Close the top of a robot's end skirt with a flat piece that comes away forward together with the skirt, while the scanner stays where it is and the skirt's own lead stays plugged in. The same piece serves both ends: 400 a year.

Front end, x from the middle, y rearward, heights from the floor. The top face lies at 246. The skirt is 2 mm thick; outside it has a 309 mm flat at y −630, then arcs of R135/16°, R490/28° and R75/46° with 3 mm straights between, to sides at x ±425. The skirt ends at y −431.

The chassis fills the space behind y −453, out to x ±398. A scanner with a round collar, 104 mm across, stands at (0, −563); its window begins at height 258. The skirt's own lead, up to 11 mm thick, starts at a fitting on the skirt below this piece, and rises at (−80, −500) on its way to the chassis.

Expect knocks from feet, and dust.

When the skirt is pulled forward, the scanner stays behind, and so does the upper end of the skirt's lead. Every opening therefore has to be a slot that is open toward the chassis.

The scanner's slot is 108 mm wide, 2 mm clear of the collar on each side. It ends at y −617 and leaves an 11 mm bridge at the front, which is the narrowest place. The skirt's wall backs it up once the two are welded. The lead's slot is 20 mm wide, which lets the cable pass without aiming.

The outer edge follows the skirt's inner face, so the ledge drops inside and is welded there. At the rear it clears the chassis by 1 mm, with narrow strips running on along both sides.

It is flat 2 mm DC01, laser cut, the same thickness as the skirt, and is painted with it. Its top lies 12 mm below the scanner's window.

The part in build123d (millimetres):

```python
"""Skirt ledge. The top of an end skirt; its slot slides round the scanner. z = 0 is its top face, 246 above the floor."""

import math
from build123d import *

HALF_W = 425
HALF_L = 630  # the rear end is like the front
PLAN_ARCS = [(135, 16), (490, 28), (75, 46)]  # radius and angle of blend, facet and corner
PLAN_LAND = 3  # flat between two rolled arcs
SKIRT_T = 2
JOINT_Y = 430
JOINT_GAP = 2
SCANNER_Y = 563
SCANNER_D = 104
PLATE_T = 6
BOX_Y = 450
OUTER_X = 392
HATCH_T = 3
CHARGE_AT = (80, 500)
CUT = Mode.SUBTRACT


def sin(degrees):
    return math.sin(math.radians(degrees))


def cos(degrees):
    return math.cos(math.radians(degrees))


def window(x0, x1, y0, y1, r=0):
    """A rectangle between two corners."""
    with BuildSketch(mode=Mode.PRIVATE) as sketch:
        with Locations(((x0 + x1) / 2, (y0 + y1) / 2)):
            RectangleRounded(abs(x1 - x0), abs(y1 - y0), r) if r else Rectangle(abs(x1 - x0), abs(y1 - y0))
    return sketch.sketch


def slots(length, width, points, rotation=0):
    with BuildSketch(mode=Mode.PRIVATE) as sketch:
        with Locations(*points):
            SlotOverall(length, width, rotation=rotation)
    return sketch.sketch


def along(axis, sketch, start, end, mode=Mode.ADD):
    """Extrudes a sketch between two places on an axis. It is drawn in (y, z) for X, (x, z) for Y, (x, y) for Z, or on a plane."""
    plane = axis if isinstance(axis, Plane) else {"X": Plane.YZ, "Y": Plane.XZ, "Z": Plane.XY}[axis]
    if isinstance(axis, str) and axis == "Y":
        start, end = -start, -end
    extrude(plane.offset(start) * sketch, amount=end - start, dir=plane.z_dir, mode=mode)


def plan_line(inset, end_y):
    """The front of the body in plan, from one side round to the other: a flat, then blend, facet and corner each way."""
    heading, point, steps = 0, Vector(0, 0), []
    for k, (radius, angle) in enumerate(PLAN_ARCS):
        land = point + Vector(cos(heading), sin(heading)) * (PLAN_LAND if k else 0)
        centre = land + Vector(-sin(heading), cos(heading)) * (radius - inset)
        steps.append([centre + Vector(sin(a), -cos(a)) * (radius - inset) for a in (heading, heading + angle / 2, heading + angle)])
        heading, point = heading + angle, steps[-1][-1]
    shift = Vector(HALF_W - inset - point.X, inset - HALF_L)
    right = [[p + shift for p in arc] for arc in steps]
    arcs = [[Vector(-p.X, p.Y) for p in arc[::-1]] for arc in right[::-1]] + right
    with BuildLine(mode=Mode.PRIVATE) as line:
        last = Vector(inset - HALF_W, -end_y)
        for arc in arcs:
            Line(last, arc[0])
            ThreePointArc(*arc)
            last = arc[-1]
        Line(last, (HALF_W - inset, -end_y))
    return line.wire()


def plan(inset, end_y):
    """The area inside that line."""
    line = plan_line(inset, end_y)
    with BuildSketch(mode=Mode.PRIVATE) as sketch:
        with BuildLine():
            add(line)
            Line(line @ 0, line @ 1)
        make_face()
    return sketch.sketch


with BuildPart() as part:
    along("Z", plan(SKIRT_T, JOINT_Y + JOINT_GAP / 2), -SKIRT_T, 0)
    along("Z", window(-OUTER_X - PLATE_T - 1, OUTER_X + PLATE_T + 1, -BOX_Y - HATCH_T - 1, 0), -SKIRT_T, 0, CUT)
    along("Z", slots(2 * SCANNER_Y + SCANNER_D + 4, SCANNER_D + 4, [(0, 0)], 90), -SKIRT_T, 0, CUT)
    along("Z", slots(2 * CHARGE_AT[1] + 20, 20, [(-CHARGE_AT[0], 0)], 90), -SKIRT_T, 0, CUT)  # for the skirt's own lead

result = part.part
```
